The two uprights of a boat's hose reel need joining at the top, and the satellite receiver needs a high, level seat there. With the reel's axis as datum, the uprights' tops are 51 mm above it and have M4 threads 19 mm forward and 25 mm aft, 50 mm to each side of the centre line, on flanges that reach 58 mm out; the drum's rims are 94 mm across and its 6 mm hose must not climb over them, while the receiver, 54 mm across and 55 g, has M4 threads 18 mm to each side, 40 mm aft, and a socket for its lead in its underside, 60 mm aft; bottle hoses need a tie point about 60 mm forward. The place is wet but under a cover, and 100 are needed a year.

A flat plate joins the uprights, carries the receiver and guards the top of the drum. It is 2 mm aluminium 5052, laser-cut and left bare, with no bends to set up.

It lies on the uprights at 51 mm above the axis, and the drum's rims reach 47 mm. The 4 mm left between them is less than the hose's 6 mm, so a slack turn cannot climb out over the top. That holds only within 14 mm forward or aft of the axis: farther round the drum the gap is wider than the hose, and the plate alone would let a slack turn climb over a rim. So a guard is asked of the uprights' designer: a 1 mm aluminium strip, 50 mm wide to cover both rims, curved round the rest of the drum with its inner face 50 mm from the axis, and fixed to both uprights by lugs above and below the drum. It leaves 3 mm over the rims, half the hose's thickness, and clears the top of the intake's standpipe by 2 mm. Its ends lie under the plate, 12 mm forward and aft of the axis, where the plate's own gap is still only 5.4 mm. The hose runs off through a window in the strip's forward side, 30 mm wide and from 22 to 40 mm below the axis; this lies between the rims, so they stay covered there too. The model below is of the plate alone, and until the strip is made and fitted a slack turn can still climb over a rim.

The plate is 116 mm wide, out to the edges of both flanges, and is held by four screws in 5 mm holes. Held in that way it keeps the uprights square to each other. The holes are 1 mm larger than the screws and take up the error of two bent parts.

It runs from 70 mm forward of the axis, where the bottle hoses can be tied to a mount bonded beneath it, to 51 mm aft. The receiver is screwed from below through two 4.5 mm holes and overhangs the aft edge, which leaves the socket in its underside free, while its threads are well inside the plate. Corners are rounded to 8 mm.

The model, in OpenSCAD:

```openscad
// Reel bridge. Ties the tops of the cheeks (the reel's uprights), keeps the hose from climbing over the drum's top and carries the GNSS receiver.
// X runs aft from the boat's bow, Y to starboard and Z up from the plate's underside; the reel's axis lies at X = 815, Z = -51.

$fn = 96;

SHEET = 2;
CHEEK_X = 818;
CHEEK_Y = 31;
CHEEK_LIP = 27;
CHEEK_BOLTS = [for (y = [-50, 50], u = [-22, 22]) [CHEEK_X + u, y]];
BRIDGE_X = [745, 866];
GNSS_X = 855;
GNSS_PITCH = 36;
SIDES = [-1, 1];  // port, starboard
CORNER_R = 8;
eps = 0.01;

// Holes that go down from each place's own Z.
module bores(places, d, depth) {
    for (p = places)
        translate([p[0], p[1], p[2] - depth - eps])
            cylinder(d = d, h = depth + 2 * eps);
}

difference() {
    linear_extrude(SHEET)
        translate([(BRIDGE_X[0] + BRIDGE_X[1]) / 2, 0])
            offset(r = CORNER_R) offset(delta = -CORNER_R)
                square([BRIDGE_X[1] - BRIDGE_X[0], 2 * (CHEEK_Y + CHEEK_LIP)], center = true);
    bores([for (p = CHEEK_BOLTS) [p[0], p[1], SHEET]], 5, SHEET);
    bores([for (side = SIDES) [GNSS_X, side * GNSS_PITCH / 2, SHEET]], 4.5, SHEET);
}
```
